We need the band that closes the foot of a bench instrument at front and sides and lets in cooling air for an 80 mm fan. Measure in mm from the case's centre line, front and bench (x, y, z).

The floor plate inside it reaches x ±178.4 and y 6.6, with 12 mm radii at its two front corners and its underside at z 9. The rear panel's outer face is at y 316. Outside, a plastic cover overlaps from z 20 up to z 60. Its inner faces are at x ±182 and y 3, leaning in 0.5°, with 12 mm corner radii. On each side the cover leaves a window: y 57–147 at z 20, narrowing to y 70–134 at z 53. Round the front left corner, from x -85 back to the left window, the cover's rim steps up to z 35.

High voltage lies inside, so no finger may enter. Hands touch the lower edge when the unit is moved. It is wiped with ethanol. 500 a year.

The band must fit between floor and cover, so I use 1.5 mm DC01 with its outer faces at x ±180 and y 5. That leaves about 1.7 mm to the leaning cover at the top edge. It is laser cut flat, its two front corners are rolled to 12 mm inside, and it is welded to the floor and powder coated. A sharp corner would not do: it would stand 14.1 mm from the centre of the cover's 12 mm radius.

Air comes in through 105 holes of 3 mm on each side, 740 mm² a side, too small for a finger. They lie in seven staggered rows at 5 mm pitch, 18 holes at the bottom and 12 at the top, so the pattern fills the tapering window. About 2 mm of steel stays between holes. The top edge at z 58 leaves 7 mm above the last row and stays below the end of the cover's recess. Edges and vents are broken by 0.25 mm for the hands.

The model, in CadQuery:

```python
"""Skirt."""

import cadquery as cq

WIDE = 370
DEEP = 320
NOTCH_Y = 102
SHEET = 1.5
INSET = 5
FOOT_H = 9
BREAK = 0.25  # of the cut edges that a hand meets
SKIRT_X, SKIRT_Z = WIDE / 2 - INSET, 58
SKIRT_R = 8 * SHEET  # inside the front corners, the least that the rolls give
VENT_D, VENT_PITCH, VENT_RISE, VENT_Z, VENT_COLS, VENT_ROWS = 3, 5, 4.5, 22.5, 18, 7
brushed = True

skirt = (
    cq.Workplane("XY", origin=(0, INSET, FOOT_H))
    .box(2 * SKIRT_X, DEEP - 2 * INSET, SKIRT_Z - FOOT_H, centered=(True, False, False))
    .edges("|Z and <Y")
    .fillet(SKIRT_R + SHEET)
)
inside = (
    cq.Workplane("XY", origin=(0, INSET + SHEET, FOOT_H))
    .box(2 * (SKIRT_X - SHEET), DEEP, SKIRT_Z - FOOT_H, centered=(True, False, False))
    .edges("|Z and <Y")
    .fillet(SKIRT_R)
)
skirt = skirt.cut(inside)

vents = (
    cq.Workplane("YZ")
    .workplane(offset=-WIDE / 2)
    .pushPoints(
        [
            (NOTCH_Y + (col - (VENT_COLS - row - 1) / 2) * VENT_PITCH, VENT_Z + row * VENT_RISE)
            for row in range(VENT_ROWS)
            for col in range(VENT_COLS - row)
        ]
    )
    .circle(VENT_D / 2)
    .extrude(WIDE)
)
skirt = skirt.cut(vents)

if brushed:
    skirt = skirt.edges("<Z or >Z or >Y or (%CIRCLE and (<X or >X))").chamfer(BREAK)

result = skirt
```
